We need the rings that join the rotor bars in a surface grinder's spindle motor: 30 kW, ten poles, 60 Hz, 720 rpm, started direct on line. Each motor takes two, so 40 machines a year need 80.

Measure from the rotor's axis and the end face of its core. 46 round copper bars, 12 mm thick, stand 20 mm out of that face on a 298 mm circle. The ring carries their current from bar to bar and holds their ends while the rotor turns.

The finished rotor is lowered through the stator's 320 mm bore, so nothing may stand out beyond that. Six 50 mm holes in the core, on a 196 mm circle, must stay open. The motor room is dry and gets filtered air.

With ten poles and 46 bars, neighbouring bars are 39° apart in phase. The ring's current is therefore 1 / (2 x sin 19.6°) = 1.49 times a bar's. A bar has 113 mm² of copper. The ring has 30.5 x 20 = 610 mm², and still 368 mm² where a hole crosses it, so it runs cooler than the bars.

ETP copper is chosen for its conductivity. It is soft, but the rim moves at only 12 m/s: 8,900 x 12² = 1.3 N/mm², about 2 at the holes. Turning from a forged ring leaves no joint in the current's path.

The outside, 317 mm, passes the stator with 1.5 mm all round. The 256 mm bore stays 5 mm clear of the core's holes. At 20 mm thick the ring ends flush with the bars and is brazed to them over that whole length. Holes of 12.1 mm leave 0.05 mm round each bar for the braze, and a jig keeps all 46 in line with the core. ETP copper contains oxygen and turns brittle if hydrogen reaches it while it is hot, so the joints must be heated by induction in air, not with a gas flame or in a hydrogen furnace.

CAD program (FreeCAD, mm):

```python
"""Cage ring."""

from math import cos, radians, sin

import FreeCAD as App
import Part
from FreeCAD import Vector

CAGE_R, CAGE_BARS, CAGE_BAR_D, END_RING_T = 149, 46, 12, 20


def polar(r, angle):
    return r * cos(radians(angle)), r * sin(radians(angle))


def circle(r, count, start=0):
    return [polar(r, start + 360 * k / count) for k in range(count)]


ring = Part.makeCylinder((2 * CAGE_R + 19) / 2, END_RING_T)
bore = Part.makeCylinder((2 * CAGE_R - 42) / 2, END_RING_T)
bars = [Part.makeCylinder((CAGE_BAR_D + 0.1) / 2, END_RING_T, Vector(x, y, 0)) for x, y in circle(CAGE_R, CAGE_BARS)]

result = ring.cut([bore] + bars)
Part.show(result)
```
